On top of a cleaning robot, this fixed cover surrounds the emergency stop button and the laser scanner's turret, while the lid round it swings open. From the robot's middle (x rearward) and the floor: a bridge at z 510.5 has M4 threads at x 158, 24 mm to each side; the stop switch, for a 22.3 mm hole at x 83, has a 29 mm bezel and a 4 mm nut that stands on a steel bracket at z 528; the scanner, 44 mm across up to z 542.5 and 41 above, comes up at x 188, and its turret is bonded on at z 550 with a foot 88 mm across. The lid leaves a 96 mm wide slot with a round end at x 22, ends at x 205, and turns about an axis at x 240, z 524; behind it the rim must be covered too. Splashes, and fists on the button; 1,500 a year.

The shape follows the lid's curve and has several seats at different heights, so it is injection-moulded ABS with a 3 mm wall.

A tongue 94 mm wide fills the lid's slot with 1 mm of gap, and a band across the rear covers the rim. The band's front edge slopes back, because the lid's rear edge swings up over it.

The stop button sits in a dish with its floor at z 535. Three millimetres of wall and the 4 mm nut bring it exactly down to the bracket at 528, so a blow goes into steel and not into the plastic. The dish's floor is 46 mm across and its sides flare, so a hand reaches the button from anywhere. The dish's lowest rim is at z 543, so without an outlet splashed water would stand up to 8 mm deep round the switch and over its bezel. A 6 mm hole drains it at x 59, on the middle line, where the floor runs into the flare. There it opens 2 mm into the floor and ends at x 62, so the water falls ahead of the switch's steel bracket, which begins at x 64.

Two wells run down to the bridge for the screws. They lie under the turret's foot, out of sight and water; the price is that the turret must be peeled off first. The 46 mm scanner hole leaves 2.5 mm all round.

The model, in build123d:

```python
"""Console."""

import math
from collections import namedtuple
from functools import cache
from build123d import *

Plan = namedtuple("Plan", "front front_r nose_r half widest side_r tail_r rear rear_r")
WALL = 3
BROW = Plan(-281, 440, 102, 221, 60, 2600, 26, 268, 560)  # the rim
RAKE = 0.045  # the rim's rise toward the rear
RIM_Z = (482, 494, 498, 505, 514)  # at x = 0: lower edge in front and behind, crease, upper edge behind and in front
RIM_STEP = (-26, -6)
LID_END, LID_GAP, BAND_RISE = 205, 3.5, 4  # the dark band behind the lid stands proud of it
DOME = [(497, RAKE, 1, 101, 26), (516, RAKE, 12, 94, 26), (536, 0.062, 31, 86, 28), (541, 0.040, 100, 60, 30), (541.5, 0.034, 165, 36, 20)]  # height, rake, inset, corner radii
DOME_TAIL = 0.42  # share of the inset at the rear
TURRET_X, STOP_X, STOP_Z, CONSOLE_W = 188, 83, 535, 94
TURRET_Z = 550
DRAFT = math.tan(math.radians(1))
BRIDGE_Z = 510.5
CONSOLE_SCREWS = [(158, 24)]
SUB, KEEP = Mode.SUBTRACT, Mode.INTERSECT
FAR = 700


def block(x0, x1, y0, y1, z0, z1):
    return Solid.make_box(abs(x1 - x0), abs(y1 - y0), abs(z1 - z0), Plane((min(x0, x1), min(y0, y1), min(z0, z1))))


def rod(d, start, end, end_d=None):
    """A cylinder or cone between two points."""
    way = Vector(end) - Vector(start)
    if end_d is None:
        return Solid.make_cylinder(d / 2, way.length, Plane(start, z_dir=way))
    return Solid.make_cone(d / 2, end_d / 2, way.length, Plane(start, z_dir=way))


def across(y):
    """The plane at y in which a sketch has (x, z); it extrudes toward -y."""
    return Plane.XZ.offset(-y)


def rounded(corners, plane=Plane.XY):
    """A closed outline through corners (u, v) or (u, v, radius)."""
    stops = []
    for before, here, after in zip(corners[-1:] + corners, corners, corners[1:] + corners[:1]):
        p, r = Vector(*here[:2]), here[2] if len(here) > 2 else 0
        a, b = (Vector(*before[:2]) - p).normalized(), (Vector(*after[:2]) - p).normalized()
        half = math.acos(max(-1, min(1, a.dot(b)))) / 2
        reach = r / math.tan(half)
        stops.append((p + a * reach, p + (a + b).normalized() * (r / math.sin(half) - r), p + b * reach) if r else (p,))
    edges = []
    for stop, following in zip(stops, stops[1:] + stops[:1]):
        if len(stop) == 3:
            edges.append(Edge.make_three_point_arc(*stop))
        if (following[0] - stop[-1]).length > 1e-6:
            edges.append(Edge.make_line(stop[-1], following[0]))
    return plane * Wire(edges)


def prism(wire, way):
    return Solid.extrude(Face(wire), Vector(way))


def boss(d, tip, root):
    """A moulded stud, d across at its tip."""
    return rod(d, tip, root, d + 2 * DRAFT * math.dist(tip, root))


def drilled(d, places, start, end, plane=Plane.XY):
    """Holes at places (u, v), from start to end along the plane's normal."""
    return [rod(d, plane.from_local_coords((u, v, start)), plane.from_local_coords((u, v, end))) for u, v in places]


def both(places):
    """Places (x, y) and their mirror images."""
    return [(x, side * y) for x, y in places for side in (-1, 1)]


def inset(p, d, rear=None):
    rear = d if rear is None else rear
    return Plan(p.front + d, p.front_r - d, p.nose_r - d, p.half - d, p.widest, p.side_r - d, p.tail_r - d, p.rear - rear, p.rear_r - rear)


def bow(a, middle, b):
    """Poles of the cubic curve that follows the arc through three points."""
    chord, rise = b - a, middle - (a + b) / 2
    push = chord * ((1 - (2 * rise.length / chord.length) ** 2) / 3)
    return [a, a + push + rise * (4 / 3), b - push + rise * (4 / 3), b]


def arcs(p, z, rake=0):
    """The plan's eight arcs at height z, rising by rake toward the rear."""
    front, side, rear = Vector(p.front + p.front_r, 0), Vector(p.widest, p.half - p.side_r), Vector(p.rear - p.rear_r, 0)

    def corner(centre, big, r, way):
        a, b, span = big - r, p.side_r - r, side - centre
        along = (a * a - b * b + span.length**2) / (2 * span.length)
        unit = span.normalized()
        at = centre + unit * along + Vector(-unit.Y, unit.X) * way * math.sqrt(a * a - along * along)
        u, v = (at - centre).normalized(), (at - side).normalized()
        return [at + u * r, at + (u + v).normalized() * r, at + v * r]

    nose, tail = corner(front, p.front_r, p.nose_r, -1), corner(rear, p.rear_r, p.tail_r, 1)[::-1]
    half = [*nose, side + ((nose[2] + tail[0]) / 2 - side).normalized() * p.side_r, *tail]
    ring = [*half, Vector(p.rear, 0), *(Vector(q.X, -q.Y) for q in half[::-1]), Vector(p.front, 0), half[0]]
    ring = [Vector(q.X, q.Y, z + rake * q.X) for q in ring]
    return [bow(*ring[k:k + 3]) for k in range(0, 16, 2)]


def flowing(nets):
    """A smooth body that starts and ends on its first and last outline, and leans toward those between."""
    ends = [Face(Wire([Edge.make_bezier(*poles) for poles in net])) for net in (nets[0], nets[-1])]
    return Solid(Shell([*ends, *(Face.make_bezier_surface(list(patch)) for patch in zip(*nets))])).fix()


def under_seam(lift=0):
    """All that lies under the stepped seam between rim and lid."""
    steps = [(-FAR, RIM_Z[4]), (RIM_STEP[0] + lift / 2, RIM_Z[4]), (RIM_STEP[1] + lift / 2, RIM_Z[3]), (FAR, RIM_Z[3])]
    return prism(rounded([(-FAR, 0), *((x, z + RAKE * x + lift) for x, z in steps), (FAR, 0)][::-1], across(FAR)), (0, -2 * FAR, 0))


@cache
def dome_body(wall=0):
    """Lid and rear band as one cushion; the rows of DOME are its control outlines."""
    nets = []
    for k, (z, rake, d, nose, tail) in enumerate(DOME):
        before, after = DOME[max(k - 1, 0)], DOME[min(k + 1, len(DOME) - 1)]
        rise, run = after[0] - before[0], after[2] - before[2]
        slope, rear_slope = math.atan2(rise, run), math.atan2(rise, run * DOME_TAIL)
        plan = inset(BROW, d, d * DOME_TAIL)._replace(nose_r=nose, tail_r=tail)
        nets.append(arcs(inset(plan, wall * math.sin(slope), wall * math.sin(rear_slope)), z - wall * math.cos(slope), rake))
    return flowing(nets)


def console_plan(grow, z):
    """The dark tongue that carries stop button and turret."""
    w = CONSOLE_W / 2 + grow
    return rounded([(STOP_X - 60 - grow, -w, w), (FAR, -w), (FAR, w), (STOP_X - 60 - grow, w, w)], Plane.XY.offset(z))


@cache
def console_body(wall=0):
    """The cushion with its raised band, the turret's seat, the stop button's dish and the wells of two screws."""
    foot = LID_END + LID_GAP + 1.5 + wall
    ramp = [(foot - 1, 480), (FAR, 480), (FAR, 570), (foot + 22, 570), (foot, 548)]  # the lid's edge swings over it
    with BuildPart() as body:
        add(Pos(0, 0, BAND_RISE) * dome_body(wall))
        add(prism(rounded(ramp, across(FAR)), (0, -2 * FAR, 0)), mode=KEEP)
        add(boss(CONSOLE_W - 5 + 2 * wall, (TURRET_X, 0, TURRET_Z - wall), (TURRET_X, 0, 570)), mode=SUB)
        add(dome_body(wall))
        add(boss(CONSOLE_W - 4 - 2 * wall, (TURRET_X, 0, TURRET_Z - wall), (TURRET_X, 0, 535)))
        add(rod(46 + wall, (STOP_X, 0, STOP_Z - wall), (STOP_X, 0, 550 - wall), 96 + wall), mode=SUB)
        add([boss(8.6 + 1.4 * wall, (x, y, BRIDGE_Z + WALL - wall), (x, y, 555)) for x, y in both(CONSOLE_SCREWS)], mode=SUB)
    return body.part


with BuildPart() as console:
    add(console_body())
    add(console_body(WALL), mode=SUB)
    add(under_seam() - block(0, 200, -60, 60, 0, FAR), mode=SUB)
    add(prism(console_plan(0, 480), (0, 0, 100)) + block(LID_END + LID_GAP, FAR, -FAR, FAR, 480, 580), mode=KEEP)
    add(drilled(46, [(TURRET_X, 0)], 540, 560) + drilled(22.3, [(STOP_X, 0)], 525, 540) + drilled(4.5, both(CONSOLE_SCREWS), 505, 520), mode=SUB)
    add(drilled(6, [(STOP_X - 24, 0)], 525, 540), mode=SUB)  # drains the dish ahead of the switch's bracket

result = console.part
```
